To thread a new strip, the user drops the bottom of the label gun. That bottom is this part. Closed, it also has to keep the backing paper, up to 22 mm wide, on the feed wheel's pins.

From the hinge axis, x back and z up: fixed pegs, 3.6 mm thick, stand from 14.3 to 11.3 mm either side of the middle plane. The case's rims are at 14.3, its underside slopes from z = -4.4 at the front of the opening to -5.5 at the rear, and the opening runs from x = -85 to 8. Ahead of x = -74 it is only 13 mm to each side.

The feed wheel, 15.2 mm in radius, has its axis at x = -33.4, z = 15.2. Its pins stand 1.6 mm out, in the middle of its width. A latch bar, 4 mm long in x and 3 mm high, has its front face at x = -69.5 and its centre at z = 1.5. It slides back 5 mm against a spring of 2.2 to 4.5 N, and closing the base must push it aside. Make 200,000 a year.

A flat 2 mm plate in ABS closes the opening, 28 mm wide and 25.4 mm in the narrow front part, so it clears the case by 0.3 mm. Two eyes at the rear turn on the pegs with 0.24 mm of clearance.

Four ribs stand up under the wheel, cut to an arc 0.5 mm off its rim. The paper is 0.15 mm thick, so it runs freely but can't climb off 1.6 mm pins. The ribs leave the middle open for the pins, and they begin low in front so that the paper runs onto the wheel without a sharp bend.

At the front, two hooks reach 2 mm over the latch bar. A ramp of about 47 degrees on each pushes the bar back on closing, and it then springs under the hooks. Of the bar's 5 mm, the user needs only about 2 to free them. The hooks stand 22.7 mm apart, so they also keep the strip in line.

CAD program (CadQuery, mm):

```python
"""Base."""

from math import cos, pi, radians, sin, tan
import cadquery as cq


def polar(r, angle, centre=(0, 0)):
    return centre[0] + r * cos(radians(angle)), centre[1] + r * sin(radians(angle))


def minus(a, b):
    return a[0] - b[0], a[1] - b[1]


wall, slope, fine_slope, play = 2, 1, 0.6, 0.3
label_pitch = 12
paper = 0.15
channel = 22.5  # width of the strip's path
base_peg_d = 3.6
pivot = (118, 54)
module = 1
sector_teeth = 73
pinion_teeth = 18
mesh_angle = 49
wheel_at = polar(module * (sector_teeth + pinion_teeth) / 2, mesh_angle + 180, pivot)
feed_pins = 8
wheel_r = round(feed_pins * label_pitch / (2 * pi) - paper / 2, 1)
socket_level = 13
base_at, base_front, base_end, base_half = (121.5, 4.5), 37, 129.3, 14
latch_at = (52, 6)
bar_w = 4
bar_h = 3
rib_front = (81, 5.4)  # the base's ribs begin low, so that the liner runs nearly straight onto the wheel


def on_base(*corners):
    return [minus(c, base_at) for c in corners]


hook_from, hook_reach, hook_out = 48, 2.2, 13.8


def base_gap():
    """The strip's channel between the hooks."""
    bottom, height = wall - base_at[1], 12
    top_half = channel / 2 + 0.1
    bottom_half = top_half - height * tan(radians(fine_slope))
    return (
        cq.Workplane("YZ", origin=(-100, 0, 0))
        .polyline([
            (-bottom_half, bottom),
            (bottom_half, bottom),
            (top_half, bottom + height),
            (-top_half, bottom + height),
        ])
        .close()
        .extrude(120)
    )


# The hinged bottom: ribs hold the liner on the wheel's pins, two hooks guide the strip and take the latch
floor, under, over = -base_at[1], latch_at[1] - bar_h / 2, latch_at[1] + bar_h / 2

wheel_room = (
    cq.Workplane("XZ")
    .center(*minus(wheel_at, base_at))
    .circle(wheel_r + 0.5)
    .extrude(base_half)
)
rib_profile = (
    cq.Workplane("XZ")
    .polyline(on_base((73.5, wall), rib_front, (98, 6.6), (108, wall)))
    .close()
    .extrude(base_half)
    .cut(wheel_room)
)
ribs = (
    cq.Workplane("XY", origin=(-30, 0, floor + wall))
    .pushPoints([(0, -5.2), (0, -9.2)])
    .rect(40, 1.6)
    .extrude(6, taper=slope)
    .intersect(rib_profile)
)

plate = (
    cq.Workplane("XY", origin=(0, 0, floor))
    .polyline([(x - base_at[0], y) for x, y in (
        (base_front, 0),
        (base_front, play - socket_level),
        (hook_from - 0.3, play - socket_level),
        (hook_from - 0.3, -base_half),
        (base_end, -base_half),
        (base_end, 0),
    )])
    .close()
    .extrude(wall)
)

x = latch_at[0] - 0.2
hook = (
    cq.Workplane("XZ")
    .polyline(on_base(
        (hook_from, wall),
        (hook_from + 0.3, 12.5),
        (x - 1.5, 12.5),
        (x + hook_reach, over + 1),
        (x + hook_reach, over + 0.2),
        (x, over + 0.2),
        (x, under - 0.05),
        (x + bar_w, under - 0.05),
        (x + bar_w + 3, wall),
    ))
    .close()
    .extrude(hook_out)
)

peg_hole = cq.Workplane("XZ").circle(base_peg_d / 2 + 0.12).extrude(hook_out)
cheek = (
    cq.Workplane("XZ")
    .polyline([(-45, floor + wall), (-3.2, 3.2), (3.2, 3.2), (3.6, floor + wall)])
    .close()
    .extrude(hook_out)
    .edges("|Y and >Z")
    .fillet(3)
    .cut(peg_hole)
)

base = (
    plate
    .union(hook)
    .union(cheek)
    .cut(base_gap())
    .union(ribs)
    .mirror("XZ", union=True)
)

result = base
```
